In a robot's wrist, four gears run in grease in round rooms that open into one flat face, and a motor plate is screwed metal to metal against that face; this part keeps the grease in and dirt out. The plate has a recess for it, 80 × 110 mm, 1.55 mm deep, with 10 mm corner radii. From the recess's centre, as (short side, long side), two rooms of 40 mm lie at (-10.5, 30) and (-15.5, -30) mm, and two of 30 mm at (19.5, 31) and (14.5, -31) mm. The gears reach across from room to room, 2 mm below the face, and nothing may hang into them. There is no pressure, and the yearly need is 3,000.

Each gear pair spans two rooms, so sealing every room separately would put rubber in the gears' way. One ring round all four does the job.

The window is 71 × 101 mm with 18 mm corner radii. As cut, it just clears the rooms: it touches the line of the outermost one and stays at least 0.5 mm off the others. The band is 4 mm wide, which makes the outline 79 × 109 mm and leaves 0.5 mm all round in the recess for the rubber to spread. That does not take all of it: pressed to 1.55 mm, the band grows to 4 × 2 / 1.55 = 5.2 mm, so about 0.7 mm swells inward, over the edge of the outermost room. Even if it springs back to its 2 mm there, it dips only 0.45 mm below the face, and the gears start 2 mm below it.

The recess sets the squeeze, because the plate seats on metal. Sheet of 2 mm is pressed to 1.55 mm, a little over a fifth. Sheet at the thin end of its tolerance, about 1.75 mm, is still squeezed by a ninth.

NBR resists grease. A steel-rule die cuts the ring in one stroke, and the 22 mm outer corners keep the band even round the bends.

The part in CadQuery (millimetres):

```python
"""Wrist gasket. x runs along the short side and y along the long one; the recess's centre is at x = -91.5, y = 0, and its floor at z = 0."""

import cadquery as cq

GASKET = 2


def band(u0, u1, v0, v1):
    """A gasket 4 wide round this window."""
    centre = ((u0 + u1) / 2, (v0 + v1) / 2)
    plate = (
        cq.Workplane("XY")
        .center(*centre)
        .rect(u1 - u0 + 8, v1 - v0 + 8)
        .extrude(GASKET)
        .edges("|Z")
        .fillet(22)
    )
    window = (
        cq.Workplane("XY")
        .center(*centre)
        .rect(u1 - u0, v1 - v0)
        .extrude(GASKET)
        .edges("|Z")
        .fillet(18)
    )
    return plate.cut(window)


J6_PINION_Y = -107
WRIST_GASKET = band(J6_PINION_Y - 20, -56, -50.5, 50.5)

result = WRIST_GASKET
```
